For a six-pole servo rotor I need the sheet that builds up its core, 100 mm long.

The core is pressed on a 24 mm shaft seat, which has two opposite keyways, 4 mm wide and 1.8 mm deep. Round it are glued rings of six magnet shells. Each shell has an inner radius of 20 mm, is 3.2 mm thick and covers 50°, so 10° stays free between neighbours.

The shells need placing by the core itself. In the front half of the core, a gap between shells lies 5° to one side of each keyway; in the rear half, 5° to the other side. This half-slot step counters cogging.

Peak torque is 12 N m, speed 6000 rpm. Quantity: 600,000 a year.

One sheet can serve both halves. Its six ribs are set 5° off the keyways' line, so turning the rear half face down moves the magnets by 10°. That saves a second die.

The ribs stand 0.8 mm out of the 40 mm outside and are 3.2 mm wide. The gap between two shells is 3.5 mm at that radius, so the glue has a little room on each side.

The bore is 23.97 mm, a press of 0.03 mm, which centres the core. Two tabs, 3.9 mm wide and 1.5 mm high, take the torque. Shared over 200 sheets, 12 N m puts under 3 N on each tab, about 6 MPa on its flank.

A compound die cuts bore, tabs, outside and ribs in one stroke, so the ribs stay true to the bore. The steel is M400-50A, 0.5 mm thick.

The part in CadQuery (millimetres):

```python
"""Rotor lamination."""

import cadquery as cq

LAMINATION_T = 0.5
SLOTS = 18
SLOT_PITCH = 360 / SLOTS
CORE_D = 40
CORE_SEAT_D = 24
CORE_PRESS = 0.03
CORE_TAB_W = 3.9
CORE_TAB_H = 1.5
CORE_RIB_W, CORE_RIB_H, SKEW = 3.2, 0.8, SLOT_PITCH / 4
POLES = 6

# the tabs that drive the shaft
tabs = (
    cq.Workplane("XY")
    .polarArray(CORE_SEAT_D / 2, 90, 360, 2)
    .placeSketch(cq.Sketch().rect(2 * CORE_TAB_H, CORE_TAB_W).vertices().fillet(0.5))
    .extrude(LAMINATION_T)
)

# the ribs that place the magnets
ribs = (
    cq.Workplane("XY")
    .polarArray(CORE_D / 2, 180 / POLES + SKEW, 360, POLES)
    .placeSketch(cq.Sketch().rect(2 * CORE_RIB_H, CORE_RIB_W).vertices().fillet(0.4))
    .extrude(LAMINATION_T)
)

lamination = (
    cq.Workplane("XY")
    .circle(CORE_D / 2)
    .circle((CORE_SEAT_D - CORE_PRESS) / 2)
    .extrude(LAMINATION_T)
    .union(tabs)
    .union(ribs)
)

result = lamination
```
